- Covers the service hatchway in a drone's hub roof and carries the flight electronics, which come away with it.
- Datum: hub centre on the roof; X to the rear, angles from X, mm.
- The hatchway is an octagon, 220 across its flats, with flats at 0°, 45° and so on; corner radius 20.
- M4 nuts in the roof: radius 126, at −22.5°, 112.5°, 202.5° and 247.5°.
- On top: a case, 168 × 86 inside, with M3 threads at (±79, ±38), and four rubber dampers, 9 in diameter, with M3 threads at (±66, ±17).
- Leads rise from the hub into the middle of the case.
- A parachute canister overhangs one side, 8 above the roof. The deck must slide out from under it.
- Load: about 0.5 kg at 6 g. Drizzle.
- 100 a year.

The deck is a lid and a carrier at once. With 0.5 kg at 6 g its four screws share about 30 N, so stiffness in thin sheet matters more than strength. I rout it from 2 mm phenolic laminate, which also insulates it from the leads beneath. At 2 mm it leaves 6 mm under the canister to slide out.

The outline is an octagon 248 mm across its flats, so it laps the hatchway by 14 mm on every side. The corners have a radius of 10 mm and leave about 5 mm of material outside the 4.5 mm screw holes.

A central opening of 100 × 50 mm passes the leads. It lies wholly inside the case, so rain doesn't fall into it, and it ends 11.5 mm short of the dampers. Case and dampers are screwed from below through 3.4 mm holes.

CAD program (CadQuery, mm):

```python
"""Avionics deck. Covers the hatchway. Four screws free it; it then slides out from under the parachute, with the case and both flight controllers on it."""

import math
import cadquery as cq

ARMS = 8
FIRST_ARM, HEADING = 22.5, 45
M3_CLEAR = 3.4
M4_CLEAR = 4.5
HATCHWAY_R = 20
AVIONICS_FLAT, AVIONICS_T, AVIONICS_WAY = 124, 2, (100, 50)  # the hatchway's cover
AVIONICS_SCREW_R, AVIONICS_SCREW_AT = 126, (22.5, 157.5, 247.5, 292.5)  # at corners that the parachute leaves free
DAMPERS = (132, 34)
CASE_SCREWS = (158, 76)


def polar(r, angle):
    return r * math.cos(math.radians(angle)), r * math.sin(math.radians(angle))


def corners(size):
    return [(x * size[0] / 2, y * size[1] / 2) for x in (-1, 1) for y in (-1, 1)]


AVIONICS_SCREWS = [polar(AVIONICS_SCREW_R, a - HEADING) for a in AVIONICS_SCREW_AT]


def octagon(flat, corner_r, thickness, rotation=FIRST_ARM):
    r = flat / math.cos(math.pi / ARMS)
    points = [polar(r, rotation + i * 360 / ARMS) for i in range(ARMS)]
    return cq.Workplane("XY").polyline(points).close().extrude(thickness).edges("|Z").fillet(corner_r)


outline = octagon(AVIONICS_FLAT, HATCHWAY_R / 2, AVIONICS_T)
way = cq.Workplane("XY").rect(*AVIONICS_WAY).extrude(AVIONICS_T).edges("|Z").fillet(10)

deck = (
    outline.cut(way)
    .faces(">Z")
    .workplane(origin=(0, 0, 0))
    .pushPoints(corners(CASE_SCREWS) + corners(DAMPERS))
    .hole(M3_CLEAR)
    .faces(">Z")
    .workplane(origin=(0, 0, 0))
    .pushPoints(AVIONICS_SCREWS)
    .hole(M4_CLEAR)
)

result = deck
```
